Behind the camera in a drone's gimbal, a cross-piece joins the roll motor to the two side arms that hold the tilt axis. Zero is the middle of the tilt axis: x right, y forward, z up.

The roll shaft's flange is 26.96 mm across, centred at x -9, z 0, with its face at y -91. It has four M2.5 threads in a square, 10.3 from its centre, and a 7 mm bore for leads that continue forward. The motor's fixed face is at y -97. A 3 mm stop pin must reach it, 21 mm to the right of the roll axis.

The arms' feet are flat at y -90, 28 high, from x ±44 to ±90. They have M2.5 threads at x ±50 and M3 at ±68, all at z ±9, and 3 mm dowels at x ±50 and ±68, z 0, standing out 2.5. In a landing the arms, with the camera between them, load it with 100 N. Light and stiff, please: 1,000 a year.

Both arms must line up for the tilt bearings, so seats and dowel holes need machining accuracy. I mill the bar from 6061-T6 flat stock.

It is 28 mm high and about 177 long. The middle is 11 mm thick, and the ends are laps of 5 mm that lie flat behind the arms' feet. Four holes of 3.04 mm let the dowels slip in and set the arms; the screws only clamp.

The shaft's flange sits 4 mm deep in a 27.04 mm seat. The bar is only 28 high, so it swells to a 34 mm round there, blended with 8 mm radii. The back stays 2 mm clear of the motor's fixed face. The stop pin has a 3 mm hole at x 12, and a 9 mm hole with room for a grommet passes the leads.

Two pockets in the thick middle leave a 2.5 mm skin between full-depth rims. They save weight where no screw needs the metal.

The part in FreeCAD (millimetres):

```python
"""Yoke bar."""

import FreeCAD as App
import Part
from FreeCAD import Vector
from math import cos, radians, sin

CLEAR = {2: 2.4, 2.2: 2.5, 2.5: 2.9, 3: 3.4, 4: 4.5}  # clearance holes
ROLL_FACE = -97
YOKE_SHIFT = 9
FLANGE_D = 27
FLANGE_Z = -6
FLANGE_SCREW_R = 10.3
SHAFT_BORE = 7
YOKE_X = 111
YOKE_H = 28
YOKE_BACK = -95
YOKE_LAP = -90
YOKE_FRONT = -84
YOKE_CORNER = 84
YOKE_KNEE = -72
YOKE_FOOT = 44
YOKE_SCREW_X, YOKE_SCREW_Z = {2.5: 50, 3: 68}, (-9, 9)  # by thread
YOKE_SCREWS, YOKE_DOWELS = {d: [(x, z) for z in YOKE_SCREW_Z] for d, x in YOKE_SCREW_X.items()}, [(x, 0) for x in YOKE_SCREW_X.values()]
DOWEL_D = 3
DOWEL_SLIP = 3.04
DOWEL_IN = 2.5
STOP_D = 3
STOP_R = 21


def polar(r, turns):
    return [(r * cos(radians(a)), r * sin(radians(a))) for a in turns]


def square_circle(r):
    return polar(r, (45, 135, 225, 315))


def both_sides(half):
    """The right half of an outline, and its mirror image."""
    return [*half, *[(-p[0], *p[1:]) for p in reversed(half)]]


def pins(centres, d, start, end):
    """Round bosses along Y, d across, at (x, z) centres."""
    way = Vector(0, end - start, 0)
    return [Part.makeCylinder(d / 2, way.Length, Vector(x, start, z), way) for x, z in centres]


def holes(shape, centres, d, start, end):
    return shape.cut(pins(centres, d, start, end))


def along_y(edge):
    return len(edge.Vertexes) == 2 and abs(edge.Vertexes[0].Y - edge.Vertexes[1].Y) > 1


FLANGE_SCREWS = square_circle(FLANGE_SCREW_R)
YOKE_SEAT = ROLL_FACE - FLANGE_Z
YOKE_SLOPE = (YOKE_X - YOKE_CORNER) / (YOKE_KNEE - YOKE_BACK)
ROLL_STOP = (STOP_R - YOKE_SHIFT, 0)
ALL_YOKE_SCREWS = {d: [(side * x, z) for side in (-1, 1) for x, z in places] for d, places in YOKE_SCREWS.items()}
ALL_YOKE_DOWELS = [(side * x, z) for side in (-1, 1) for x, z in YOKE_DOWELS]
YOKE_POCKETS = [(4 - YOKE_FOOT, -YOKE_SHIFT - 18), (STOP_R - YOKE_SHIFT + 4, YOKE_FOOT - 4)]

roll, end = [(-YOKE_SHIFT, 0)], YOKE_CORNER + 4 * YOKE_SLOPE
screws = [(x - YOKE_SHIFT, z) for x, z in FLANGE_SCREWS]

# Bar and round flange seat, with their inside corners rounded
bar = Part.makeBox(2 * end, YOKE_FRONT - YOKE_BACK, YOKE_H, Vector(-end, YOKE_BACK, -YOKE_H / 2))
bar = bar.fuse(pins(roll, FLANGE_D + 7, YOKE_BACK, YOKE_FRONT)).removeSplitter()
hollow = [e for e in bar.Edges if along_y(e) and abs(e.CenterOfMass.x) < YOKE_FOOT]
bar = bar.makeFillet(8, hollow)

# Outline seen from above
points = both_sides([(YOKE_CORNER, YOKE_BACK), (end, YOKE_BACK + 4), (end, YOKE_LAP), (YOKE_FOOT - 0.2, YOKE_LAP), (YOKE_FOOT - 0.2, YOKE_FRONT)])
corners = [Vector(x, y, -YOKE_H) for x, y in points]
outline = Part.Face(Part.makePolygon(corners + corners[:1]))
bar = bar.common(outline.extrude(Vector(0, 0, 2 * YOKE_H)))

bar = holes(bar, roll, FLANGE_D + 0.04, YOKE_BACK, YOKE_SEAT)
bar = holes(bar, roll, SHAFT_BORE + 2, YOKE_BACK, YOKE_FRONT)
bar = holes(bar, screws, CLEAR[2.5], YOKE_BACK, YOKE_FRONT)
bar = holes(bar, screws, 5, YOKE_SEAT + 4, YOKE_FRONT)
for d, places in ALL_YOKE_SCREWS.items():
    bar = holes(bar, places, CLEAR[d], YOKE_BACK, YOKE_LAP)
bar = holes(bar, [ROLL_STOP], STOP_D, YOKE_BACK, YOKE_FRONT)
bar = holes(bar, ALL_YOKE_DOWELS, DOWEL_SLIP, YOKE_LAP, YOKE_LAP - DOWEL_IN - 0.2)
bar = holes(bar, ALL_YOKE_DOWELS, DOWEL_D - 0.2, YOKE_LAP, YOKE_LAP - DOWEL_IN - 0.8)
for x0, x1 in YOKE_POCKETS:
    pocket = Part.makeBox(x1 - x0, YOKE_FRONT - YOKE_BACK - 2.5, YOKE_H - 6, Vector(x0, YOKE_BACK + 2.5, 3 - YOKE_H / 2))
    bar = bar.cut(pocket.makeFillet(5.5, [e for e in pocket.Edges if along_y(e)]))

result = bar.removeSplitter()
Part.show(result)
```
